Your part clamps one cable core in a small plug and passes its current to a spring contact. Four stand in each plug, so 80,000 are made a year.

Take the top of the contact as datum. The contact is 0.4 mm thick and has a 3.3 mm eye; it is soldered to your part. Below it is a nylon carrier with a moulded hole, 2.99 mm wide at the top and slightly narrower further down, 13 mm deep. Your part must neither turn nor lift there when the screw is tightened.

Above the datum, a nylon pillar stands 2.7 mm from your axis, and the next terminal's axis is 7.6 mm away. The carrier also has a fence round the contact, open only where the contact leads away; it rises 0.6 mm above the datum, 2.65 mm from your axis. The plug's ceiling leaves 10 mm of height.

The core has up to 1.5 mm² and comes in from the side. The clamping screw is a bought M2.5 × 5 with a dog point of 1.5 × 1.25 mm, driven from above.

Thread and shank on one axis make this a turned part, with one cross hole. I use free-cutting brass, tinned for the solder joint. The head keeps the 5 mm of the drawn bar, which leaves 0.2 mm to the pillar and 0.15 mm to the fence.

A stranded 1.5 mm² core is about 1.6 mm thick, so the tunnel is drilled 2.2 mm. Its floor lies 0.8 mm above the contact, so the core passes 0.2 mm over the fence. The head is 5.5 mm high, which leaves 2.5 mm of M2.5 thread above the tunnel, five and a half turns. Around the thread stands 1.25 mm of brass. With the screw right down, its slotted end still stands 0.2 mm out of the head.

The shank is 3 mm thick and 6.5 long, so 6.1 mm sits in the nylon. Its lower end is knurled and melted in with a hot tip; the nylon flows into the knurl and stops it turning or lifting. A bevel at the end finds the hole.

The model, in FreeCAD:

```python
"""Terminal."""

import FreeCAD as App
import Part
from FreeCAD import Vector

EDGE = 0.3
TERMINAL_D = 5
TERMINAL_H = 5.5
SHANK_D = 3
SHANK_L = 6.5
TUNNEL_D = 2.2
TUNNEL_Z = 1.9
CLAMP_D = 2.5
CLAMP_PITCH = 0.45
CLAMP_TAPPED = 3.8
CLAMP_DRILLED = 4.6


def turned(*points):
    """A solid of revolution about z, from (diameter, z) points."""
    profile = [Vector(d / 2, 0, z) for d, z in points]
    face = Part.Face(Part.makePolygon(profile + profile[:1]))
    return face.revolve(Vector(0, 0, 0), Vector(0, 0, 1), 360)


core, floor = CLAMP_D - CLAMP_PITCH, TERMINAL_H - CLAMP_DRILLED
terminal = turned((0, -SHANK_L), (SHANK_D - 2 * EDGE, -SHANK_L), (SHANK_D, 2 * EDGE - SHANK_L), (SHANK_D, 0), (TERMINAL_D, 0),
                  (TERMINAL_D, TERMINAL_H), (core, TERMINAL_H), (core, floor), (0, floor - 0.3 * core))
clamp = Part.makeCylinder(CLAMP_D / 2, CLAMP_TAPPED, Vector(0, 0, TERMINAL_H), Vector(0, 0, -1))
tunnel = Part.makeCylinder(TUNNEL_D / 2, 2 * TERMINAL_D, Vector(0, -TERMINAL_D, TUNNEL_Z), Vector(0, 1, 0))

result = terminal.cut(clamp).cut(tunnel).removeSplitter()
Part.show(result)
```
